- One of two upright plates that hold a gearmotor under the deck of a small robot; one pattern serves all four places.
- Datum: deck top, middle of the deck's slot; x away from the wheel axle, y up.
- Deck: clear acrylic sheet, 3 ±0.15 thick, slot 23.2 x 3.3.
- Gearmotor: top face at y = -3, to be set hard against the deck. M3 bolts pass through it at x = 2, y = -5.75 and -23.25.
- On outer plates, a 4.2 round locator on the gearmotor at x = -6.5, y = -14.5.
- Wheel hub, 8.2 across, passes at x = -18.5, y = -14.5.
- Nothing below y = -32, for ground clearance.
- Loads: up to 11 N downward pull, as the overhung wheel tips the gearmotor; 0.225 N m about the axle, shared by two plates, if a wheel is blocked.
- Indoors; 80,000 a year.

The plate has to hang from the deck, so it is a T: a 23 mm stem through the slot and a 3 mm ear on each side. With 11 N shared by two ears, each bends to about 5.5 x 1.5 / 4.5 = 1.8 MPa. That is low enough for acrylic, so the part is cut by laser from the deck's own sheet.

The bolt holes are 3.6, not a close 3.2. The gearmotor can then be pushed up against the deck before the bolts are tightened. The locator's hole is an upright slot, 4.4 wide and 5.0 high: it fixes the gearmotor along the deck but leaves it the same freedom upward. The stem ends at y = -28, with 2.95 mm of material under the lower hole. Its edge passes 2.9 mm from the wheel hub. One lower corner is cut off by 7 mm.

CAD program (CadQuery, mm):

```python
"""Motor bracket. A T that hangs in the deck by its ears; y = 0 is the deck's top."""

import cadquery as cq

M3 = 3
TYRE_D = 65
BOX_H = 23
MOUNT_X = 20.5
MOUNT_PITCH = 17.5
LOCATOR_D = 4.2
MODULE = 0.6
PINION_TEETH, WHEEL_TEETH = 10, 30  # gears inside the gearmotor; their centre distance is the locator's distance from the wheel axle
CENTRES = MODULE * (PINION_TEETH + WHEEL_TEETH) / 2
AXLE_Z = TYRE_D / 2
DECK_Z, DECK_T = AXLE_Z + BOX_H / 2, 3
DECK_TOP = DECK_Z + DECK_T
CUT_PLAY = 0.2
BRACKET_X, BRACKET_W, BRACKET_DROP, BRACKET_EAR, BRACKET_HEAD_H = 18.5, 23, 25, 3, 3
BRACKET_CORNER = 7  # cut off below the locator
BRACKET_HOLE = 3.6  # wide, so that the gearbox is set hard against the deck before the bolts are tightened

length = BRACKET_DROP + DECK_T
stem = (
    cq.Workplane("XY", origin=(0, -length, 0))
    .box(BRACKET_W, length, DECK_T, centered=(True, False, False))
    .edges("|Z and <X and <Y")
    .chamfer(BRACKET_CORNER)
    .edges("|Z")
    .filter(lambda e: e.Center().y < -length / 2)
    .fillet(2)
)
head = (
    cq.Workplane("XY")
    .box(BRACKET_W + 2 * BRACKET_EAR, BRACKET_HEAD_H, DECK_T, centered=(True, False, False))
    .edges("|Z and >Y")
    .fillet(1.5)
)
axle_y = AXLE_Z - DECK_TOP
bracket = (
    head.union(stem)
    .pushPoints([(MOUNT_X - BRACKET_X, axle_y + side * MOUNT_PITCH / 2) for side in (-1, 1)])
    .circle(BRACKET_HOLE / 2)
    .cutThruAll()
    .pushPoints([(CENTRES - BRACKET_X, axle_y)])  # holds the gearmotor's locator along the deck, and leaves it the bolts' play upward
    .slot2D(LOCATOR_D + BRACKET_HOLE - M3 + CUT_PLAY, LOCATOR_D + CUT_PLAY, 90)
    .cutThruAll()
)

result = bracket
```
